- Job: a sleeve on a lift's head shaft that carries an idling rope sheave and holds the belt pulley at its place along the shaft.
- Datum: the belt's middle plane; distances run to the right along the axis.
- Shaft: 60 mm, turning at up to 80 rpm. The sleeve turns with it; the sheave stands still.
- Pulley: a 70 mm bore from 25 to 52 mm, for a press fit. A locking bush ends at 25 mm.
- Sheave: two ball bearings 70 x 100 x 16, side by side from 114 to 146 mm. They slide on and are kept by a 70 mm shaft circlip, 2.5 mm thick.
- The right shaft bearing's inner ring has its face at 231 mm.
- Load: 4.3 kN across the sheave, only at standstill, when a sling holds the carriage.
- Needed: 12 a year.

One sleeve from 26 to 231 mm does both jobs. Its right end stops on the bearing's inner ring, so the pulley lands in line without measuring. Its left end stays 1 mm clear of the locking bush.

I turn it from thick-walled C45 tube, since most of a solid bar would be bored away. The bore is 60.1 mm: it slides over the shaft, yet the shaft backs the thin wall when the sling is loaded. The spigot is 70.06 mm, for the press fit.

Between pulley and bearings the body grows to 76 mm. This gives a 3 mm shoulder on each side, one against the pulley's face and one for the first bearing. The seat beyond is 70 mm. The circlip groove starts at 146 mm, is 67 mm in diameter and has 0.15 mm of side play. Under it 3.45 mm of wall remains, which is enough because the groove only keeps the bearings in place. Chamfers of 1 mm lead in the spigot, the bearings and the shaft.

CAD program (OpenSCAD, mm):

```openscad
// Pulley hub. Along Z, with z = 0 under the middle of the belt.

$fn = 96;

MAST_W = 600;
OUTER_X = MAST_W / 2;
SHAFT_D = 60;
PULLEY_W = 104;
BUSH_L = 50;
// pressed into the pulley, and carries the sheave
HUB_D = 70;
HUB_BODY = 76;
HUB_GRIP = 0.06;
HUB_PLAY = 0.1;
SHEAVE_X = 104;
IDLER_W = 16;
IDLER_AT = 10;
SHAFT_CLIP_D = 67;
SHAFT_CLIP_T = 2.5;
CLIP_PLAY = 0.15;
IDLER_X = [for (k = [0, 1]) SHEAVE_X + IDLER_AT + k * IDLER_W];
CLIP_X = IDLER_X[1] + IDLER_W;
UNIT_L = 69;
// it stops on the right bearing's ring, which lines the pulley up
HUB_FROM = BUSH_L / 2 + 1;
HUB_END = OUTER_X - UNIT_L;

spigot = HUB_D + HUB_GRIP;
bore = SHAFT_D + HUB_PLAY;
rim = 1;  // chamfer on the end rims
clip_end = CLIP_X + SHAFT_CLIP_T + CLIP_PLAY;

rotate_extrude()
    polygon([
        // spigot
        [bore / 2 + rim, HUB_FROM],
        [spigot / 2 - rim, HUB_FROM],
        [spigot / 2, HUB_FROM + rim],
        [spigot / 2, PULLEY_W / 2],
        // body
        [HUB_BODY / 2, PULLEY_W / 2],
        [HUB_BODY / 2, IDLER_X[0]],
        [HUB_D / 2, IDLER_X[0]],
        // clip groove
        [HUB_D / 2, CLIP_X],
        [SHAFT_CLIP_D / 2, CLIP_X],
        [SHAFT_CLIP_D / 2, clip_end],
        [HUB_D / 2, clip_end],
        // far end
        [HUB_D / 2, HUB_END - rim],
        [HUB_D / 2 - rim, HUB_END],
        [bore / 2 + rim, HUB_END],
        // bore
        [bore / 2, HUB_END - rim],
        [bore / 2, HUB_FROM + rim],
    ]);
```
